An antenna positioner's mast comes in two lengths, and this is the lower one. Heights are from the foot plate it stands on.

- It ends at 309 mm, where an upper length 125 x 80 mm outside continues it flush. An inner splice, made to suit this part, joins them with M5 screws through the 80 mm sides, at 18 mm either side of centre and heights 282 and 298.
- Foot plates clamp all four sides with M5 screws from outside. On the 125 mm sides: 38 mm either side of centre, heights 12, 26, 50, 64 and 78. On the 80 mm sides: 20 mm either side, heights 28 and 68.
- Five leads enter through a 34 mm grommet in one 125 mm side, centred at height 55, and run up inside.
- The antenna bends it with 26 N m toward one 80 mm side; lean from this part should stay under 0.005°.
- Dry indoor chamber, 30 a year.

Stiffness governs here, and the leads need a hollow middle, so this is a length of extruded 6063 box, 125 × 80 with a 6 mm wall. Its second moment is 4.84 million mm⁴, so 26 N m over 309 mm turns the top by 26,000 × 309 / (69,000 × 4.84 million) = 0.000024 rad, or 0.0014°.

At 30 a year, stock section needs no tooling. It is sawn, both ends are milled square, and the holes are drilled in a jig.

The 6 mm wall also holds seven turns of M5 thread, so the 28 foot screws go straight into the mast without nuts inside. The eight splice screws are countersunk to lie flush on the outside. The lead hole is 34 mm, in one wide side only.

A 1.5 mm chamfer round the top makes the joint a clean groove, where a small mismatch between two extrusions does not show as a step.

The part in FreeCAD (millimetres):

```python
"""Lower mast."""

import FreeCAD as App
import Part
from FreeCAD import Vector

SIDES = (-1, 1)
CLEARANCE = {3: 3.4, 4: 4.5, 5: 5.5, 6: 6.6, 8: 9, 10: 11}
SUNK_HEAD = 2.24  # ISO 10642 head, in diameters
BED_T = 16
GUIDE_H = 30
CARRIAGE_T = 12
CARRIAGE_Z = BED_T + GUIDE_H
CARRIAGE_TOP = CARRIAGE_Z + CARRIAGE_T
FOOT_T = 8
FOOT_SHIM_T = 1
MAST_Z = CARRIAGE_TOP + FOOT_SHIM_T + FOOT_T
MAST_W, MAST_D, MAST_WALL, MAST_R, SEAM_Z, SEAM_V = 125, 80, 6, 2, 376 - MAST_Z, 1.5
INLET_D = 34
INLET_Z = 55


def both_sides(points, width, sides=SIDES):
    """Points on the side faces, each with its outward direction."""
    return [(Vector(x, side * width / 2, z), Vector(0, side, 0)) for side in sides for x, z in points]


def both_webs(z, along, across):
    """A grid of four points on each web, each with its outward direction."""
    return [
        (Vector(side * MAST_W / 2, y, z + dz), Vector(side, 0, 0))
        for side in SIDES
        for y in (-along / 2, along / 2)
        for dz in (-across / 2, across / 2)
    ]


FOOT_ROWS = [(side * 38, z) for side in SIDES for z in (12, 26, 50, 64, 78)]
WEB_BOLTS = both_webs(48, 40, 40)
LOWER_SPLICE_BOLTS = both_webs(SEAM_Z - 19, 36, 16)


def drilled(shape, spots, d, depth):
    return shape.cut([Part.makeCylinder(d / 2, depth, point, -way) for point, way in spots])


def coned(shape, spots, d, mouth):
    return shape.cut([Part.makeCone(mouth / 2, d / 2, (mouth - d) / 2, point, -way) for point, way in spots])


def countersunk(shape, spots, m, thickness):
    shape = drilled(shape, spots, CLEARANCE[m], thickness)
    return coned(shape, spots, CLEARANCE[m], SUNK_HEAD * m)


def mast_length(z0, z1):
    """A length of the box section, chamfered where it meets the other."""
    tube = Part.makeBox(MAST_W, MAST_D, z1 - z0, Vector(-MAST_W / 2, -MAST_D / 2, z0))
    corners = [e for e in tube.Edges if e.BoundBox.ZLength > (z1 - z0) / 2]
    tube = tube.makeFillet(MAST_R, corners)
    seam = [e for e in tube.Edges if abs(e.CenterOfMass.z - SEAM_Z) < 0.1]
    tube = tube.makeChamfer(SEAM_V, seam)
    bore = Part.makeBox(
        MAST_W - 2 * MAST_WALL,
        MAST_D - 2 * MAST_WALL,
        z1 - z0,
        Vector(MAST_WALL - MAST_W / 2, MAST_WALL - MAST_D / 2, z0),
    )
    return tube.cut(bore)


mast = mast_length(0, SEAM_Z)
mast = drilled(mast, both_sides(FOOT_ROWS, MAST_D) + WEB_BOLTS, 5, MAST_WALL)
mast = drilled(mast, both_sides([(0, INLET_Z)], MAST_D, [1]), INLET_D, MAST_WALL)
mast = countersunk(mast, LOWER_SPLICE_BOLTS, 5, MAST_WALL)

result = mast
Part.show(result)
```
